The suction fan of our robot vacuum has its inlet and its outlet in the same flat top, and an air duct with matching openings lies 3 mm above it. Seal that gap.

Datum is the fan's axis. The inlet is round, 27 mm across. The outlet is 14 mm in x and 18 mm in y, with 2 mm corners, and its centre is at (40, 24). The fan's flat face is 66 mm across round the inlet. Round the outlet it leaves a land 3.2 mm wide, and a broad neck joins the two.

The fan makes up to 3,000 Pa between the openings. It stands on soft washers and hums at 18,000 rpm, and the hum should not reach the duct. Heights of fan and duct will scatter by a few tenths of a millimetre. The air is filtered and dry. 50,000 a year.

Soft foam suits this gap: it seals at low force, follows the scatter in height, and passes on little of the hum. It is cut from 4 mm strip with a steel-rule die. In the 3 mm gap it is squeezed by 1 mm, a quarter of its thickness, so a few tenths more or less still leave it tight.

The ring round the inlet is 4 mm wide. The frame round the outlet is 3.5 mm wide, which covers the fan's 3.2 mm land. A bridge 14 mm wide joins them into one piece, so both openings are placed in one go and neither ring can be forgotten or laid askew. The holes are as large as the fan's own, and leave no step in the air's way.

CAD program (build123d, mm):

```python
"""Fan gasket. The fan's axis stands at x = 50, y = -57, and the fan's flat top lies at z = 0."""

from build123d import *

DRAFT = 0.6
FAN_AT = (50, -57)
FAN_INLET_D, FAN_OUTLET = 27, (83, 97, -42, -24)


def rect(x0, x1, y0, y1, r=0):
    with BuildSketch() as s:
        with Locations(((x0 + x1) / 2, (y0 + y1) / 2)):
            RectangleRounded(abs(x1 - x0), abs(y1 - y0), r) if r else Rectangle(abs(x1 - x0), abs(y1 - y0))
    return s.sketch


def disc(d, *centres):
    with BuildSketch() as s:
        with Locations(*(centres or [(0, 0)])):
            Circle(d / 2)
    return s.sketch


def grown(sketch, by):
    with BuildSketch() as s:
        add(sketch)
        offset(amount=by, kind=Kind.INTERSECTION)
    return s.sketch


def prism(sketch, a, b, axis="Z", draft=None):
    """The sketch extruded from a to b on an axis, narrowing by the draft; lands of 3 mm or less stay straight."""
    plane, sign = {"X": (Plane.YZ, 1), "Y": (Plane.XZ, -1), "Z": (Plane.XY, 1)}[axis]
    start, way = plane.offset(sign * a), plane.z_dir * sign * (b - a)
    angle = DRAFT * (abs(b - a) > 3.01) if draft is None else draft
    solids = [Solid.extrude(start * face, way) for face in sketch.faces()]
    if angle:
        walls = lambda solid: [f for f in solid.faces() if abs(f.normal_at().dot(plane.z_dir)) < 0.5]
        solids = [s.draft(walls(s), Plane(start.origin, z_dir=way), angle) for s in solids]
    return Part(solids)


def pad(sketch, a, b, axis="Z", draft=None):
    add(prism(sketch, a, b, axis, draft))


def cut(sketch, a, b, axis="Z", draft=None):
    add(prism(sketch, a, b, axis, draft), mode=Mode.SUBTRACT)


def bar(sketch, a, b, axis="Z"):
    pad(sketch, a, b, axis, 0)


def bore(sketch, a, b, axis="Z"):
    cut(sketch, a, b, axis, 0)


with BuildPart() as p:
    bar(disc(FAN_INLET_D + 8, FAN_AT) + rect(60, 84, -56, -42) + grown(rect(*FAN_OUTLET, 2), 3.5), 0, 4)
    bore(disc(FAN_INLET_D, FAN_AT) + rect(*FAN_OUTLET, 2), 0, 4)

result = p.part
```
